This gear wheel takes the drive in the second of four reduction stages of a micro servo and passes up to 21 mN m to a steel pinion fixed in its middle. It is driven by a 10-tooth pinion of module 0.25 with a profile shift of +0.5 and no backlash of its own, on an axis 6.0 mm away, at a ratio of 3.8:1. The steel pinion enters with a stub 1.0 mm long: eight hobbed teeth of module 0.3 with a profile shift of +0.6, topped to 2.6 mm across, over a 2.01 mm root circle, and its 1.4 mm bore must not close up. The housing leaves 5.05 mm of radius; the gears are greased, and we build 100,000 servos a year with one wheel each.

The ratio gives 38 teeth, and a shift of -0.5 keeps the standard 6.0 mm centres. That makes the wheel 9.75 mm across, 0.175 mm a side inside the room. It gives up 0.04 mm of tooth thickness as backlash.

The tooth force is 21 / 4.75 = 4.4 N. On a 1 mm face with a form factor of about 0.3 that is 60 MPa, easy for brass. So the wheel is parted off drawn gear stock, its teeth already there, and then broached.

The hole copies the stub's teeth. It is 0.01 mm tight on their tips, with 0.02 mm of play at the flanks. The flanks carry the torque. The core hole is 2.05 mm, just over the root circle, so its square corners also meet the fillets of about 0.1 mm that the hob leaves at the pinion's roots. There the brass gives way and not the steel, so the pinion's bore stays open. A countersink leads the stub in.

The model, in CadQuery:

```python
"""Second wheel."""

from math import acos, ceil, cos, pi, radians, sin, tan
import cadquery as cq


class Gear:
    def __init__(self, module, teeth, shift, tip, angle, backlash):
        self.module = module
        self.teeth = teeth
        self.shift = shift
        self.tip = tip
        self.angle = angle
        self.backlash = backlash


def stage(module, pinion, wheel, shift, pinion_tip, backlash):
    """A 20 degree pair at the standard centre distance; the wheel gives up the pinion's profile shift and all the backlash."""
    return (Gear(module, pinion, shift, pinion_tip, 20, 0),
            Gear(module, wheel, -shift, module * (wheel + 2 * (1 - shift)), 20, backlash))


PINION_1, WHEEL_2 = stage(0.25, 10, 38, 0.5, 3.23, 0.04)
PINION_2, WHEEL_3 = stage(0.3, 8, 32, 0.6, 3.27, 0.025)
PINION_3, OUTPUT_WHEEL = stage(0.4, 7, 23, 0.6, 3.94, 0.02)
FACE_2 = 1
STUB_PRESS, STUB_LEAD_IN = 0.01, 0.2  # a pinion's topped teeth are this much larger across than the wheel's broached hole
STUB_FLANK_PLAY = 0.02  # the tips are pressed, and the brass gives way at the root fillets, so that the bore stays free on its axle; the flanks key the wheel
HARD_CORE_D, HARD_MOUTH_D = 2.6, 3.3


def root_d(gear):
    return gear.module * (gear.teeth - 2.5 + 2 * gear.shift)


def stub_d(pinion):
    """Where a pinion enters its wheel, its teeth are topped to about half their height."""
    return round(pinion.module * (pinion.teeth + 2 * pinion.shift - 0.4), 1)


def core_d(pinion):
    """The drilled hole that a wheel's broach starts from; in brass it is the next stock size over the pinion's root circle."""
    return HARD_CORE_D if pinion == PINION_3 else ceil(20 * root_d(pinion)) / 20


def mouth_d(pinion):
    """The countersink that leads a pinion into its wheel."""
    return HARD_MOUTH_D if pinion == PINION_3 else core_d(pinion) + 2 * STUB_LEAD_IN


def polar(r, angle):
    return (r * cos(angle), r * sin(angle))


def half_tooth(gear, r):
    """Half the angle that a tooth fills at radius r; the flank is radial inside the base circle."""
    angle, pitch_r = radians(gear.angle), gear.module * gear.teeth / 2
    thickness = gear.module * (pi / 2 + 2 * gear.shift * tan(angle)) - gear.backlash
    rolled = acos(min(1, pitch_r * cos(angle) / r))
    return thickness / (2 * pitch_r) + tan(angle) - angle - tan(rolled) + rolled


def tooth_outline(gear):
    """The section of a spur gear, with one tooth on +x."""
    root, tip, pitch = root_d(gear) / 2, gear.tip / 2, 2 * pi / gear.teeth
    base = gear.module * gear.teeth / 2 * cos(radians(gear.angle))
    foot = base if base > root + 0.02 else root
    radii = (foot, foot + 0.45 * (tip - foot), tip)
    outline = cq.Workplane("XY").moveTo(*polar(root, -half_tooth(gear, root)))
    for k in range(gear.teeth):
        rising = [polar(r, k * pitch - half_tooth(gear, r)) for r in radii]
        falling = [polar(r, k * pitch + half_tooth(gear, r)) for r in radii]
        after, following = (polar(root, n * pitch + side * half_tooth(gear, root)) for n, side in ((k, 1), (k + 1, -1)))
        if foot > root:
            outline = outline.lineTo(*rising[0])
        outline = (
            outline.threePointArc(rising[1], rising[2])
            .threePointArc(polar(tip, k * pitch), falling[2])
            .threePointArc(falling[1], falling[0])
        )
        if foot > root:
            outline = outline.lineTo(*after)
        outline = outline.threePointArc(polar(root, (k + 0.5) * pitch), following)
    return outline.close()


def stub_socket(pinion):
    """The corners of the broached hole that takes a pinion's topped teeth."""
    low, high = core_d(pinion) / 2, (stub_d(pinion) - STUB_PRESS) / 2
    side = [(r, half_tooth(pinion, r) + STUB_FLANK_PLAY / 2 / r) for r in (low, (low + high) / 2, high)]
    tooth = [(r, -a) for r, a in side] + [(high, side[2][1] * k / 2) for k in (-1, 0, 1)] + side[::-1] + [(low, pi / pinion.teeth)]
    return [polar(r, a + 2 * pi * k / pinion.teeth) for k in range(pinion.teeth) for r, a in tooth]


gear = WHEEL_2
face = FACE_2
pinion = PINION_2

mouth = mouth_d(pinion) / 2
result = (
    tooth_outline(gear)
    .polyline(stub_socket(pinion)).close()
    .extrude(face)
    .cut(cq.Workplane(obj=cq.Solid.makeCone(0, mouth, mouth, pnt=cq.Vector(0, 0, face - mouth))))
)
```
